We need the rear casing of a see-through finger drive, 160 a year. Datum: the drive's front on the screw axis, z forward, y toward the back of the hand. A cap fills z 0 to −7.5 and joins this part there.

On the axis: a 10 mm guide tube ends at −26.4, followed by a 10 × 4 thrust bearing, the screw's 7.9 mm collar, and a 10 × 0.5 shim that needs support at −32.55. The 4 mm journal runs on to a flanged 9 × 4 bearing, its 1 mm flange behind z −44.

At y 12: a gear motor, 10 then 12 mm across, from −42.7 to −8.2, with a 3.98 mm boss and two M1.6 threads 7.6 apart. Its flat cable leaves at the front toward +y. Its shaft needs a 4 × 4 bush between −46.6 and −50.6.

A finger opening against an obstacle pushes the shim back with 110 N. The palm's pocket is 14.8 mm wide.

Two parallel bores and a see-through wall suit a print in clear resin, with the bearing seats reamed to 0.03 mm over size.

The pocket allows a width of 14.5 mm. That leaves 1.15 mm beside the 12.2 mm motor bay, and 0.9 mm between the bay and the guide's bore.

A 3 mm web carries the shim. The 110 N spreads over a ring from 6 to 10 mm, about 50 mm², so the resin sees 2.2 MPa. The bore is relieved 0.1 mm all round just in front of the web, where the reamer ends.

The motor's face rests on a 1.3 mm rear wall. Behind it a 5 mm nose holds the front 2.4 mm of the bush, close to the gear it supports. Boss and bush share one 4 mm hole, so the shaft is in line. The motor's screws pass through the same nose. A 7.4 mm notch at the front edge lets the cable out.

CAD program (OpenSCAD, mm):

```openscad
// Actuator housing.

$fn = 96;
eps = 0.01;

BOND = 0.1;  // printed gap round the motor, and depth of the bore's relief in front of the web
REAMED = 0.03;  // on the diameter of a reamed seat
LEAD_IN = 0.3;
HOUSING_W = 14.5;
HOUSING_L = 44;
HOUSING_TOP = -6.5;
HOUSING_R = 2;
CAP_L = 7.5;
GUIDE_D = 10;
GUIDE_L = 24.4;
GUIDE_LIP = 2;
GUIDE_Z = -GUIDE_LIP - GUIDE_L;
SCREW_THRUST = [5, 10, 4];
SCREW_SHIM = [5, 10, 0.5];
SCREW_FLOAT = 0.15;
SCREW_COLLAR_L = 1.5;
SHOULDER_Z = GUIDE_Z - SCREW_THRUST[2];
WEB_Z = SHOULDER_Z - SCREW_COLLAR_L - SCREW_FLOAT - SCREW_SHIM[2];
// the bore is relieved over the web, where its reamer ends
WEB_T = 3;
WEB_BORE = 6;
WEB_RELIEF = 8.4;
RUN_OUT = 1.6;
MODULE = 0.6;
SCREW_TEETH = 16;
MOTOR_TEETH = 24;
MOTOR_Y = MODULE * (SCREW_TEETH + MOTOR_TEETH) / 2;
MOTOR_WALL = 1.3;
MOTOR_D = 12;
MOTOR_SCREWS = 7.6;
MOTOR_FACE = MOTOR_WALL - HOUSING_L;
NOSE_W = 11.2;
NOSE_H = 7.2;
NOSE_L = 5;
MOTOR_BUSH = [2.03, 4, 4];
NOSE_Z = -HOUSING_L - NOSE_L;
BEARING_D = 9;
BEARING_W = 4;
FLANGE_W = 1;
BEARING_SEAT = BEARING_W - FLANGE_W + 0.1;
CABLE_WAY = 7.4;
MOTOR_SCREW_HOLE = 1.8;

seat = (BEARING_D + REAMED) / 2;
bore = (GUIDE_D + REAMED) / 2;
web = WEB_Z - WEB_T;

module actuator_section() {
    half = HOUSING_W / 2;
    hull() {
        translate([0, MOTOR_Y]) circle(half);
        for (side = [-1, 1])
            translate([side * (half - HOUSING_R), HOUSING_TOP + HOUSING_R]) circle(HOUSING_R);
    }
}

module nose_section() {
    hull()
        for (side = [-1, 1])
            translate([side * (NOSE_W - NOSE_H) / 2, MOTOR_Y]) circle(d = NOSE_H);
}

// Bearing seat, web and guide bore, turned about the screw's axis
module screw_bore() {
    rotate_extrude()
        polygon([
            [0, -HOUSING_L - eps],
            [seat + 0.2, -HOUSING_L - eps],
            [seat + 0.2, -HOUSING_L],
            [seat, 0.2 - HOUSING_L],
            [seat, BEARING_SEAT - HOUSING_L],
            [WEB_RELIEF / 2, BEARING_SEAT - HOUSING_L],
            [WEB_RELIEF / 2, web - 1],
            [WEB_BORE / 2, web],
            [WEB_BORE / 2, WEB_Z],
            [bore + BOND, WEB_Z],
            [bore + BOND, WEB_Z + RUN_OUT],
            [bore, WEB_Z + RUN_OUT],
            [bore, -CAP_L - LEAD_IN],
            [bore + LEAD_IN, -CAP_L],
            [bore + LEAD_IN, -CAP_L + eps],
            [0, -CAP_L + eps]
        ]);
}

// A hole from the motor's bay out through the nose
module nose_hole(d) {
    translate([0, 0, NOSE_Z - eps])
        cylinder(d = d, h = MOTOR_WALL + NOSE_L + 2 * eps);
}

difference() {
    union() {
        translate([0, 0, -HOUSING_L])
            linear_extrude(HOUSING_L - CAP_L) actuator_section();
        translate([0, 0, NOSE_Z])
            linear_extrude(NOSE_L + eps) nose_section();
    }

    screw_bore();

    translate([0, MOTOR_Y, 0]) {
        // the motor's bay
        translate([0, 0, MOTOR_FACE])
            cylinder(r = MOTOR_D / 2 + BOND, h = HOUSING_L);
        nose_hole(MOTOR_BUSH[1]);
        for (side = [-1, 1])
            translate([side * MOTOR_SCREWS / 2, 0, 0]) nose_hole(MOTOR_SCREW_HOLE);
    }

    translate([-CABLE_WAY / 2, MOTOR_Y, -CAP_L - 5])
        cube([CABLE_WAY, 10, 5 + eps]);
}
```
